- Upper half of the camera case under a toy quadcopter. The whole 12 g camera hangs from it.
- Datum: aircraft centre at the body seam; x to the aircraft's left, z up, lens looking to -y.
- Lower half: meets it at z = -27.5 on an outline x = ±16.5, y = -39.5 to 10. Its 1.7 x 6 screws come from below at (-10.3, -18.5), (10.3, 0) and (10.8, -25), heads at z = -28.5.
- Battery door above: two pads, 6 x 20 mm, at (±6.5, -15), z = -20. Screws 1.4 x 4 come down from z = -18.8.
- Video board: 26 x 26 x 0.8 mm, centred on (0, -8.5), underside on the split; the first two screws pass through it.
- Lens block: a drum of 6 mm radius, 10.2 mm wide, centred on x = 3, tilting about y = -34.5, z = -27.5, with a 3 mm trunnion on +x.
- Tilt servo: 11.8 x 13.5 x 6.2 mm, output face at x = -3.6, on the same axis.
- Lead: four 0.6 mm cores leave at x = 16.5, y = -18, and get tugged.
- 30,000 a year.

Everything in this camera is trapped between two halves, so the half-shapes do the work of brackets. ABS moulds closely enough for that. Walls are 1 mm.

The roof is slightly crowned, falling 1.1 mm toward each side, so two flat seats are raised on it for the door's pads. Bosses under them take the mount screws. Two more bosses come down to z = -26.7 and clamp the video board's top face; the third, beside the lens, enters the lower half by 0.4 mm and lines up the case.

The lens notch is 10.8 mm wide, leaving 0.3 mm each side of the block. Half of a 3.2 mm bearing in its cheek holds the trunnion. On the other side, walls and two ribs form a pocket for the upper half of the servo. A rib at x = 14 comes within 0.2 mm of the split, and with its partner below is meant to grip the lead's cores, so that a tug does not reach the board. The lower half's designer is asked to bring that partner to 0.2 mm from the split as well. The squeeze is then 0.6 - 0.4 = 0.2 mm, and two ribs each moulded 0.05 mm short still leave 0.1 mm of it; from a gap of 0.5 mm they would leave none. A pull on the first cases must show that the cores stay put.

CAD program (CadQuery, mm):

```python
"""Camera top."""

import math
import cadquery as cq

DRAFT = 1
LEAST_DRAFT = 0.6
PLAY = 0.1  # between mouldings that lie in each other
POD_R = 19
SCREW_PILOT = 1.35
SCREW_BOSS = 3.6
SMALL_PILOT = 1.1
SMALL_BOSS = 3
SCREW_L = 6
SMALL_L = 4
TIP_ROOM = 0.6  # under a screw's tip
SPIGOT = 0.8  # the boss beside the lens enters the lower half by half of this
DOOR_T = 1.2
CASE_W, CASE_FRONT, CASE_REAR, CASE_TOP, CASE_SPLIT = 33, -39.5, 10, -20, -27.5
CASE_WALL, CASE_CORNER, CASE_EDGE, CASE_CROWN = 1, 3, 2.2, 1.1  # toward each side the roof falls by the crown
LENS_X = 3
TILT_Y = -34.5
NOTCH_W, NOTCH_Y, NOTCH_EDGE, BROW_Z, CHEEK_Y = 10.8, -35.6, 0.7, -21.3, -31.5
TRUNNION_D = 3
SERVO = (11.8, 13.5, 6.2)
SERVO_AXIS = 3.1
SERVO_X = LENS_X - NOTCH_W / 2 - CASE_WALL - 2 * PLAY  # its face
SERVO_RIBS = (-12, -7)
VIDEO_BOARD = (26, 26, 0.8)
VIDEO_HOLES = ((-10.3, -18.5), (10.3, 0))
CHEEK_SCREW = (10.8, -25)
CASE_SCREW_Z = -28.5
MOUNT_X, MOUNT_Y, MOUNT_PAD = 6.5, -15, (6, 20)
LEAD_Y = -18
LEAD_HOLE_D = 2.6
LEAD_CLAMP, LEAD_CLAMP_X, LEAD_CLAMP_GAP = (0.9, 4.5), 14, 0.4  # a rib of each half grips the lead's 0.6 cores


def tan(degrees):
    return math.tan(math.radians(degrees))


def boss(at, d, root, tip):
    """A round boss: d across at the height tip, and wider by its draft toward root."""
    height = abs(tip - root)
    return cq.Workplane(
        obj=cq.Solid.makeCone(
            d / 2 + height * tan(DRAFT), d / 2, height, cq.Vector(*at, root), cq.Vector(0, 0, tip - root)
        )
    )


def pad(at, length, width, root, tip, corner=0, slope=DRAFT):
    """A rib, block or pocket: length x width at the height tip, and wider by its draft toward root."""
    height = abs(tip - root)
    grow = height * tan(slope)
    block = (
        cq.Workplane(cq.Plane(origin=(*at, root), xDir=(1, 0, 0), normal=(0, 0, tip - root)))
        .rect(length + 2 * grow, width + 2 * grow)
        .extrude(height, taper=slope)
    )
    if corner:
        block = block.edges("not(<Z or >Z)").fillet(corner)
    return block


def case_body(inset):
    """The camera's outside above its split, or the room inset from it."""
    front, rear = CASE_FRONT - 1, CASE_REAR + 1
    sections = []
    for x in (-0.6 * CASE_W, 0, 0.6 * CASE_W):
        z = CASE_TOP - inset - CASE_CROWN * (2 * x / CASE_W) ** 2
        corners = [(front, z), (rear, z), (rear, CASE_SPLIT - 1), (front, CASE_SPLIT - 1)]
        sections.append(cq.Wire.makePolygon([cq.Vector(x, *corner) for corner in corners], close=True))
    narrow = 2 * (inset + POD_R * tan(DRAFT))
    outline = pad(
        (0, (CASE_FRONT + CASE_REAR) / 2),
        CASE_W - narrow,
        CASE_REAR - CASE_FRONT - narrow,
        CASE_SPLIT,
        CASE_SPLIT + POD_R,
        CASE_CORNER - inset,
    )
    return (
        cq.Workplane(obj=cq.Solid.makeLoft(sections))
        .intersect(outline)
        .faces(">Z")
        .edges()
        .fillet(CASE_EDGE - inset)
    )


# walls, the lens's notch, the servo's cradle and the bearing of the lens block
end = CASE_SPLIT + POD_R
servo_y = TILT_Y - SERVO_AXIS + SERVO[1] / 2
room = case_body(CASE_WALL).cut(
    pad(
        (LENS_X, CHEEK_Y - POD_R / 2),
        NOTCH_W + 2 * CASE_WALL + 2 * PLAY,
        POD_R,
        end,
        CASE_SPLIT,
        slope=LEAST_DRAFT,
    )
)
for x in SERVO_RIBS:
    room = room.cut(pad((x, servo_y), CASE_WALL, SERVO[1] + 3 * CASE_WALL, end, CASE_SPLIT, slope=LEAST_DRAFT))
room = room.cut(
    pad((LEAD_CLAMP_X, LEAD_Y), *LEAD_CLAMP, end, CASE_SPLIT + LEAD_CLAMP_GAP / 2, slope=LEAST_DRAFT)
).union(
    pad(
        (SERVO_X - SERVO[0] / 2, servo_y),
        SERVO[0] + PLAY,
        SERVO[1] + PLAY,
        CASE_SPLIT,
        CASE_SPLIT + SERVO[2] / 2,
        1,
    )
)

notch = pad((LENS_X, NOTCH_Y - POD_R / 2), NOTCH_W, POD_R, end, CASE_SPLIT, slope=LEAST_DRAFT)
flare = NOTCH_W / 2 + NOTCH_EDGE + PLAY
notch_edges = (  # breaks the notch's edges
    cq.Workplane("XY", origin=(LENS_X, CASE_FRONT, CASE_SPLIT))
    .polyline([(-flare, -PLAY), (flare, -PLAY), (NOTCH_W / 2, NOTCH_EDGE), (-NOTCH_W / 2, NOTCH_EDGE)])
    .close()
    .extrude(POD_R, both=True)
)
brow = pad(
    (LENS_X, CHEEK_Y),
    NOTCH_W - 2 * PLAY,
    2 * (CHEEK_Y - NOTCH_Y) + 1,
    CASE_SPLIT,
    BROW_Z,
    slope=LEAST_DRAFT,
)
trunnions = (
    cq.Workplane("YZ", origin=(LENS_X, TILT_Y, CASE_SPLIT))
    .circle(TRUNNION_D / 2 + PLAY)
    .extrude(NOTCH_W / 2 + 2 * CASE_WALL, both=True)
)
lead_hole = (  # the lead's way out
    cq.Workplane("YZ", origin=(CASE_W / 2, LEAD_Y, CASE_SPLIT))
    .circle(LEAD_HOLE_D / 2)
    .extrude(2 * CASE_WALL, both=True)
)
top = case_body(0).cut(room).cut(notch).cut(notch_edges).cut(brow).cut(trunnions).cut(lead_hole)

ceiling = CASE_TOP - CASE_WALL
mounts = [(MOUNT_X, MOUNT_Y), (-MOUNT_X, MOUNT_Y)]
for place in mounts:  # flat seats for the door's mount
    top = top.union(pad(place, *MOUNT_PAD, ceiling + PLAY, CASE_TOP, 2))

for places, z in ((VIDEO_HOLES, CASE_SPLIT + VIDEO_BOARD[2]), ([CHEEK_SCREW], CASE_SPLIT - SPIGOT / 2)):
    for place in places:
        top = top.union(boss(place, SCREW_BOSS, ceiling, z))
    top = top.cut(
        cq.Workplane("XY", origin=(0, 0, z))
        .pushPoints(places)
        .circle(SCREW_PILOT / 2)
        .extrude(CASE_SCREW_Z + SCREW_L + TIP_ROOM - z)
    )

floor = CASE_TOP + DOOR_T - SMALL_L - TIP_ROOM
for place in mounts:
    top = top.union(boss(place, SMALL_BOSS, ceiling, floor))
top = top.cut(
    cq.Workplane("XY", origin=(0, 0, floor))
    .pushPoints(mounts)
    .circle(SMALL_PILOT / 2)
    .extrude(CASE_TOP - floor)
)

result = top
```
